A busbar's end is clamped to a cast-resin 12 kV post by an M16 bolt, and this part is the thread for it, buried on the post's axis with its face 1 mm proud of the resin. Taking the conductor's face as datum, the bolt enters 18 to 23 mm and is tightened to 60 N m, the bar pushes sideways with up to 4 kN, earthed metal begins 85.5 mm deeper and needs at least 45 mm of resin in front of it, and two smaller inserts, 14 mm across, sit 30 mm either side of the axis with at least 6 mm of resin to be kept between. The bar reaches 95 °C, its current does not pass through this part, and the yearly need is 12,000.

Because the face stands proud, the bolt squeezes bar against metal and the resin sees none of the clamping force. What the face must do is bear it: 60 N m gives about 18.8 kN, and a 30 mm face less the thread's mouth has some 470 mm², so 40 MPa. That diameter leaves 8 mm of resin to each smaller insert.

I turn it from free-cutting brass bar and nickel-plate it. The M16 thread is 26 mm deep and the drill goes to 29.5 mm, so a bolt entering 23 mm cannot bottom. A length of 35 mm closes the hole with about 3 mm of brass and leaves 50.5 mm of resin to earth.

Two grooves, 6 mm wide and 2 mm deep, key it against pulling out. A diamond knurl on the full diameter, drawn smooth, stops it turning. Live metal with a sharp buried edge would discharge, so the end has an 8 mm radius and the groove lips 1 mm.

The model, in CadQuery:

```python
"""Live insert."""

from math import radians, sqrt, tan
import cadquery as cq

LIVE = dict(d=30, length=35, dome_r=8, thread=16, pitch=2, thread_depth=26, drill_d=14, drill_depth=29.5,
            torque=60, grooves=((8, 14, 26), (18, 24, 26)))
GROOVE_R = 2
LIP_R = 1
DRILL_POINT = 140
MOUTH_CHAMFER = 0.3  # in pitches


def insert_section(size):
    """Half section of an insert's outside; its face lies on z = 0 and its buried end toward +z."""
    r, length, dome_r = size["d"] / 2, size["length"], size["dome_r"]
    # The grooves are GROOVE_R deep, so their corner arcs are centred on the outside diameter.
    rise = sqrt((GROOVE_R + LIP_R) ** 2 - LIP_R**2)
    share = GROOVE_R / (GROOVE_R + LIP_R)
    lip_x = r - share * LIP_R

    section = cq.Workplane("XZ").moveTo(0, 0).lineTo(r, 0)
    for start, end, root_d in size["grooves"]:
        low, high = start + GROOVE_R, end - GROOVE_R
        section = (
            section.lineTo(r, low - rise)
            .tangentArcPoint((lip_x, low - share * rise), relative=False)
            .tangentArcPoint((root_d / 2, low), relative=False)
            .lineTo(root_d / 2, high)
            .tangentArcPoint((lip_x, high + share * rise), relative=False)
            .tangentArcPoint((r, high + rise), relative=False)
        )
    return (
        section.lineTo(r, length - dome_r)
        .tangentArcPoint((r - dome_r, length), relative=False)
        .lineTo(0, length)
        .close()
    )


def insert_blank(size):
    return insert_section(size).revolve(360, (0, 0, 0), (0, 1, 0))


size = LIVE

major, core, mouth = size["thread"] / 2, size["drill_d"] / 2, MOUTH_CHAMFER * size["pitch"]
point = core / tan(radians(DRILL_POINT / 2))
bore = (
    cq.Workplane("XZ")
    .polyline([(0, 0), (major + mouth, 0), (major, mouth), (major, size["thread_depth"]),
               (core, size["thread_depth"]), (core, size["drill_depth"]), (0, size["drill_depth"] + point)])
    .close()
    .revolve(360, (0, 0, 0), (0, 1, 0))
)

result = insert_blank(size).cut(bore)
```
